Design a propeller that fits over the outside of a flooded motor, inside a duct of 82 mm bore. I want at least 35 N ahead in still sea water at about 3,500 rpm, from 0.39 N m, and useful thrust astern. It must bear 50 N both ways and 0.56 N m.

From the rotor's tail-side face, plus toward the nose: the rotor is 36 mm across over its resin and runs to +25.5; its first 0.8 mm is bare metal, 35.4 mm across with a 0.3 mm chamfer. On the minus side it has a pilot, 7.92 mm across and 4 mm long. Its face has two M3 threads at radius 8, two 3 mm holes at radius 12, and two 5 mm cooling-water holes at radius 10.5, which must stay open. The threads lie at 0° and 180°, the 3 mm holes at 45° and 225°, the water holes at 90° and 270°, anticlockwise as seen from the nose.

Fixed fairings about 40 mm across end at −3 and begin at +26.5. The tail one is hollow, about 35 mm across inside its rim. Struts bound the blades at −3 and +22. We'll make 3,000 a year.

Twisted blades on a cup are a moulding job, and PBT-GF30 is stiff enough to hold a small tip gap. The hub is 40.5 mm across, in line with the fairings and 1 mm clear of each.

Three blades reach 80 mm, 1 mm short of the duct. For 35 N the jet through the 40 cm² around the hub is 2.9 m/s. A 72 mm pitch advances 4.2 m/s at 3,500 rpm, which leaves room for slip. Each blade is equally thick on both sides of its helicoid, so it also works astern. Thickness, square to the blade, falls from about 2.7 mm at the hub to 1.4 mm at the tip; 50 N gives roughly 10 MPa at the root.

An 8 mm hole centres the floor on the pilot. Two moulded dogs, 2.8 mm thick, enter the 3 mm holes and take the torque at 23 N each, so the M3 screws only clamp and hold astern. Two 5 mm vents continue the water holes.

The part in CadQuery (millimetres):

```python
"""Propeller.

z = 0 is the hub's tail-side face, 2 mm to the tail side of the rotor's face; +z runs toward the nose.
A size that ends in _AT is a station on the shaft, measured from the duct's outlet lip; the rotor's face is at 8.
"""

from math import cos, pi, radians, sin, tan
import cadquery as cq

DRAFT = 1
LEAD_IN = 0.3
FIT_PLAY = 0.2  # between a moulded seat and what it locates
WATER_GAP = 1  # between the turning hub and the fixed pods
DOME_D = 40.5
DOME_RIM_AT = 5
PROP_D = 80
BLADES = 3
PITCH = 72  # right-handed
TRAILING_TIP_AT = 8.5
BLADE_ROWS = [  # radius, angle of the trailing and of the leading edge, and thickness along the shaft
    (19, -7, 87, 3.4),
    (22, -4.5, 73, 2.8),
    (25, -2.5, 57.5, 2.5),
    (28, -1.5, 47, 2.3),
    (31, -1, 40, 2.1),
    (34, -0.5, 34.5, 1.9),
    (37, -0.2, 30, 1.7),
    (PROP_D / 2, 0, 26, 1.5),
]
BLADE_EDGE = 0.7
HUB_D = DOME_D
HUB_L = 27.5
HUB_END = 2
HUB_PLAY, HUB_DRAFT = 0.3, 0.75
HUB_CORNER = 0.4
HUB_AT = DOME_RIM_AT + WATER_GAP
PROP_SCREW_SPAN = 16
PROP_SCREW_HOLE_D = 3.4
VENT_D, VENT_SPAN = 5, 21
DOG_HOLE_D, DOG_L, DOG_SPAN = 3, 2.5, 24  # two dogs take the torque both ways, so the screws only clamp
ROTOR_D = 36  # over its resin
PILOT_D = 8


def polar(r, angle):
    return r * cos(radians(angle)), r * sin(radians(angle))


def slope(length, angle=DRAFT):
    return length * tan(radians(angle))


PROP_SCREW_PLACES = [polar(PROP_SCREW_SPAN / 2, a) for a in (0, 180)]
VENT_PLACES = [polar(VENT_SPAN / 2, a) for a in (90, 270)]
DOG_PLACES = [polar(DOG_SPAN / 2, a) for a in (45, 225)]


def half_section(points):
    """A closed (radius, z) outline, ready to revolve."""
    return cq.Workplane("XZ").polyline(points).close()


def helicoid_z(angle):
    """Height of the blade's middle surface over the hub's tail-side face."""
    return TRAILING_TIP_AT - HUB_AT + PITCH * angle / 360


def blade():
    """One blade: face and back lie either side of a helicoid, and meet in a narrow land."""
    chord_shares = [(1 - cos(pi * k / 12)) / 4 + k / 24 for k in range(13)]
    sides = []
    for side in (-1, 1):
        grid = []
        for r, trailing, leading, thickness in BLADE_ROWS:
            row = []
            for u in chord_shares:
                angle = trailing + (leading - trailing) * u
                depth = BLADE_EDGE + (thickness - BLADE_EDGE) * 4 * u * (1 - u)
                row.append(cq.Vector(*polar(r, angle), helicoid_z(angle) + side * depth / 2))
            grid.append(row)
        sides.append(cq.Face.makeSplineApprox(grid, tol=0.005))
    lands = [cq.Face.makeRuledSurface(a, b) for a, b in zip(sides[0].Edges(), sides[1].Edges())]
    return cq.Solid.makeSolid(cq.Shell.makeShell(sides + lands)).fix()


def parting_z(angle):
    """The hub's widest line: it climbs along each blade's root and ramps back before the next."""
    sector, first, last = 360 / BLADES, BLADE_ROWS[0][1] - 1, BLADE_ROWS[0][2] + 1
    angle = (angle - first) % sector + first
    share = (1 - cos(pi * max(angle - last, 0) / (first + sector - last))) / 2
    return helicoid_z(angle - sector * share)


def hub_line(r, height, step=2):
    """A closed curve round the hub, at the height that this function gives for each angle."""
    angles = range(BLADE_ROWS[0][2] + 5 * step, BLADE_ROWS[0][2] + 5 * step + 360, step)
    points = [cq.Vector(*polar(r, a), height(a)) for a in angles]
    return cq.Edge.makeSpline(points, periodic=True, parameters=list(range(len(angles) + 1)))


def propeller_moulding():
    """Three blades on a cup that is drafted both ways from its widest line."""
    hub_r, bore_r = HUB_D / 2, (ROTOR_D + HUB_PLAY) / 2
    mouth_r = bore_r + slope(HUB_L - HUB_END, HUB_DRAFT)
    lines = [hub_line(hub_r - LEAD_IN, lambda a: 0), hub_line(hub_r, parting_z), hub_line(hub_r - LEAD_IN, lambda a: HUB_L)]
    hub, one = cq.Solid.makeLoft([cq.Wire.assembleEdges([line]) for line in lines], True), blade()
    blades = [one.moved(cq.Location((0, 0, 0), (0, 0, 1), k * 360 / BLADES)) for k in range(BLADES)]
    bore = half_section(
        [(0, HUB_END), (bore_r, HUB_END), (mouth_r, HUB_L - LEAD_IN), (mouth_r + LEAD_IN, HUB_L), (0, HUB_L)]
    ).revolve(360, (0, 0, 0), (0, 1, 0))
    dog_r = (DOG_HOLE_D - FIT_PLAY) / 2
    dog = cq.Solid.makeCone(dog_r, dog_r - slope(DOG_L, 2 * DRAFT), DOG_L)
    dogs = (
        cq.Workplane("XY", origin=(0, 0, HUB_END))
        .pushPoints(DOG_PLACES)
        .eachpoint(lambda place: dog.moved(place), useLocalCoordinates=True)
    )
    screw_holes = cq.Workplane("XY").pushPoints(PROP_SCREW_PLACES).circle(PROP_SCREW_HOLE_D / 2).extrude(HUB_END)
    vents = cq.Workplane("XY").pushPoints(VENT_PLACES).circle(VENT_D / 2).extrude(HUB_END)
    return (
        cq.Workplane(obj=hub.fuse(*blades).clean())
        .cut(bore)
        .edges("%CIRCLE")
        .edges("<Z")
        .fillet(HUB_CORNER)
        .union(dogs)
        .cut(screw_holes)
        .cut(vents)
    )


def make_propeller():
    pilot = cq.Workplane("XY").circle(PILOT_D / 2).extrude(HUB_END)
    return propeller_moulding().cut(pilot)  # centres it on the rotor base


result = make_propeller()
```
